A slug of 316 stainless steel, 20 mm in diameter and 23 long, must hang from a spoke of a pool cleaner's ring, swing freely and never touch the liner. Two of these parts, face to face, close round spoke and slug and are joined for good. Take the datum on the spoke's axis, z up, y across the seam. The spoke is a 5.4 mm round bar that falls toward +x at 33 degrees to the x axis, as the weight hangs 12 degrees off plumb; the ring's 6.2 mm rim crosses it parallel to y at x = 9.2, z = −6. The ring is already in one piece when the weight goes on. The load is the slug's 58 g, with knocks, in chlorine and sun. At two a cleaner that makes 60,000 a year, preferably from one mould.

One mould for both halves means that the shell has to fit its own twin turned half round. So the crown carries a peg on one side of the middle and a matching hole on the other, and each shell has the welding ridge for half of the barrel's seam. PP keeps the steel shut in, but it is semi-crystalline and hard to weld by ultrasound, the more so as the horn presses 14 mm from the seam. The barrel may therefore seep, which stainless steel stands. The weld has only to hold: if it is no wider than the ridge, 0.7 mm on a 22 mm circle, it has 48 mm², and a knock of 100 g on the slug, 57 N, loads it with 1.2 MPa, against some 30 for sound PP. The first welded pairs must be pulled apart to prove it.

The upper part is half a loop, 9 mm wide, which leaves 1.6 mm to the rim. Because the spoke slants, the eye's crown lies 6.2 mm above its axis; at that height the bar just fits under the full width. The eye is drop-shaped and runs down into the stem, so the weight swings freely.

Below, centred 39.5 mm under the spoke, is a cup 24 mm across. Its pocket gives the slug 0.1 to 0.2 mm a side and 0.3 at the end. The wall is about 1.8 mm at the side and 2.2 at the end, but thins to about 1.1 at the rounded edge. The crown is cored out from the seam to avoid a sink.

The model, in CadQuery:

```python
"""Weight shell. Half the hanger, on the +y side: a leg of the loop and a cup for the slug. Two of them, face to face, close round the spoke."""

from math import acos, cos, degrees, radians, sin, tan
import cadquery as cq

WALL = 2.5
DRAFT = 1.0
PLAY = 0.3  # at each end of the slug
SEAM = 0.1  # a side, where pieces are cemented or welded
LEAN = 45
SPOKE_D = 5.4
WELD_SHEAR, FLASH_TRAP = 0.15, 0.5  # how much slimmer than the peg its hole is at the bottom, a side, so that 0.1 melts off the peg's tip; the room for the melt at the peg's end
HANGER_LEAN = 12
LOOP_R, LOOP_W, LOOP_RISE, EYE_R, STEM_HALF, STEM_DROP = 10.7, 9, 7.5, 6, 3.6, 25
HANGER_SKEW = 90 - LEAN - HANGER_LEAN
EYE_TOP = (SPOKE_D / 2 + 0.05) / cos(radians(HANGER_SKEW)) + LOOP_W / 2 * tan(radians(HANGER_SKEW))  # its crown lies on the slanting spoke
BARREL_D, BARREL_L, BARREL_EDGE, BARREL_DROP = 24, 28, 4, 39.5
SLUG_D, SLUG_L, PEG_D, PEG_L = 20, 23, 1.8, 2
WELD_RIDGE = (0.7, 0.4)  # width and height of the energy director, which melts away


def polar(r, angle):
    return r * cos(radians(angle)), r * sin(radians(angle))


def loop_eye(half_length):
    """The drop-shaped opening of the hanger, drawn along x."""
    centre = EYE_TOP - EYE_R
    y, z = polar(EYE_R, degrees(acos(EYE_R / (centre + STEM_DROP))) - 90)
    return (
        cq.Workplane("YZ")
        .moveTo(y, centre + z)
        .threePointArc((0, EYE_TOP), (-y, centre + z))
        .lineTo(0, -STEM_DROP)
        .close()
        .extrude(half_length, both=True)
    )


def cone(base_r, tip_r, length, origin):
    """A cone that stands on the seam and points along +y."""
    return (
        cq.Workplane("XY", origin=origin)
        .polyline([(0, 0), (base_r, 0), (tip_r, length), (0, length)])
        .close()
        .revolve(360, (0, 0), (0, 1))
    )


top = LOOP_RISE + LOOP_R
peg_z = top - 2.3
y, z = polar(LOOP_R, degrees(acos((LOOP_R - STEM_HALF) / (LOOP_RISE + STEM_DROP + 4))) - 90)
shell = (
    cq.Workplane("YZ")
    .moveTo(y, LOOP_RISE + z)
    .threePointArc((0, top), (-y, LOOP_RISE + z))
    .lineTo(-STEM_HALF, -STEM_DROP - 4)
    .lineTo(STEM_HALF, -STEM_DROP - 4)
    .close()
    .extrude(LOOP_W / 2, both=True)
    .faces("<X or >X")
    .edges("not <Z")
    .fillet(1.8)
)

half_width, depth = (LOOP_W - 0.1) / 2, LOOP_R + 1
far_half_width = half_width - depth * tan(radians(DRAFT))
drafted = (
    cq.Workplane("XY", origin=(0, 0, -BARREL_DROP))
    .polyline([(-half_width, 0), (half_width, 0), (far_half_width, depth), (-far_half_width, depth)])
    .close()
    .extrude(2 * BARREL_DROP)
)
shell = shell.intersect(drafted).cut(loop_eye(LOOP_W))

# the crown is cored out from the seam
core = (
    cq.Workplane("ZX", origin=(0, 0, (EYE_TOP + peg_z - PEG_D / 2) / 2))
    .placeSketch(cq.Sketch().rect(peg_z - PEG_D / 2 - EYE_TOP - 3, LOOP_W - 4).vertices().fillet(1))
    .extrude(LOOP_R - WALL - 0.5, taper=DRAFT)
)
shell = shell.cut(core)

barrel = (0, 0, -BARREL_DROP)
cup = cone(BARREL_D / 2, BARREL_D / 2 - 0.2, BARREL_L / 2, barrel).faces(">Y").edges().fillet(BARREL_EDGE)
shell = shell.union(cup).cut(cone(SLUG_D / 2 + 0.2, SLUG_D / 2 + 0.08, SLUG_L / 2 + PLAY, barrel))

peg = cq.Workplane("XZ", origin=(LOOP_W / 5, 0, peg_z)).circle(PEG_D / 2).extrude(PEG_L)
peg_hole = cone(PEG_D / 2 + SEAM, PEG_D / 2 - WELD_SHEAR, PEG_L + FLASH_TRAP, (-LOOP_W / 5, 0, peg_z))
shell = shell.union(peg).cut(peg_hole)

# each shell carries the ridge for half of the barrel's seam
middle, (width, height) = (BARREL_D + SLUG_D) / 4 - BARREL_DROP, WELD_RIDGE
ridge = (
    cq.Workplane("YZ")
    .polyline([(0, middle - width / 2), (0, middle + width / 2), (-height, middle + 0.1), (-height, middle - 0.1)])
    .close()
    .revolve(180, (0, -BARREL_DROP), (1, -BARREL_DROP))
)

result = shell.union(ridge)
```
